Please design the piece that holds a hub motor's axle in its carrier. The carrier is an aluminium block, 40 mm along the axle and 116 mm across it. Its underside has an open slot 16.1 mm wide and 13.8 mm deep. The axle is 16 mm round with two flats 14 mm apart, lying level in the slot.

Measured from the middle of that underside, four M5 threads, 12 mm deep, sit 12 mm each way along the axle and 13.5 mm each way across it. The motor's brake housing starts 22 mm outboard of the middle. The piece goes in from below through an opening 66 mm along the axle and 50 mm across.

The motor twists the axle with up to 9 N m. The tyre pushes up with 190 N, 64 mm outboard. Floors are wet. We need 2,000 a year.

The axle's lower flat stands 14 − 13.8 = 0.2 mm out of the slot. A flat plate across it therefore bears on the axle and not on the block, and the screws really clamp.

Torque is the main load from outside. The flats are 2 × √(8² − 7²) = 7.7 mm wide, so 9 N m presses on the plate's middle with up to 9,000 / 7.7 = 1,170 N. Between screws 27 mm apart, a plate 40 mm wide and 6 mm thick sees 1,170 × 27 / 4 / (40 × 6² / 6) = 33 MPa. The tyre's tilt adds about 190 × 44 / 40 = 210 N at the inboard end. The screws' own pull weighs more: at 2 kN each it gives 4,000 × (13.5 − 3.9) / 240 = 160 MPa, which mild steel still carries, so they are tightened no further.

The outline is 40 × 44 mm with 4 mm corners. It matches the block's width, stays 2 mm off the brake, and passes the opening. Four 5.5 mm holes take the screws. It is laser cut in one go, with no bends or threads, then zinc plated against the wet.

The part in FreeCAD (millimetres):

```python
"""Axle clamp. x runs along the axle; z = 0 is the plate's underside, 6.2 mm below the carrier's."""

import FreeCAD as App
import Part
from FreeCAD import Vector

CARRIER = (40, 116, 75)
CLAMP_T = 6
CLAMP_L = 44
CLAMP_SCREWS = (12, 13.5)
CLEAR = {3: 3.4, 4: 4.5, 5: 5.5, 6: 6.6}                    # ISO 273 medium
CORNERS = [(-1, -1), (1, -1), (1, 1), (-1, 1)]


def four(x, y, about=(0, 0)):
    return [(about[0] + sx * x, about[1] + sy * y) for sx, sy in CORNERS]


plate = Part.makeBox(CARRIER[0], CLAMP_L, CLAMP_T, Vector(-CARRIER[0] / 2, -CLAMP_L / 2, 0))
upright = [e for e in plate.Edges if e.BoundBox.ZLength > CLAMP_T / 2]
plate = plate.makeFillet(4, upright)

holes = [Part.makeCylinder(CLEAR[5] / 2, CLAMP_T + 2, Vector(x, y, -1)) for x, y in four(*CLAMP_SCREWS)]

result = plate.cut(holes)
Part.show(result)
```
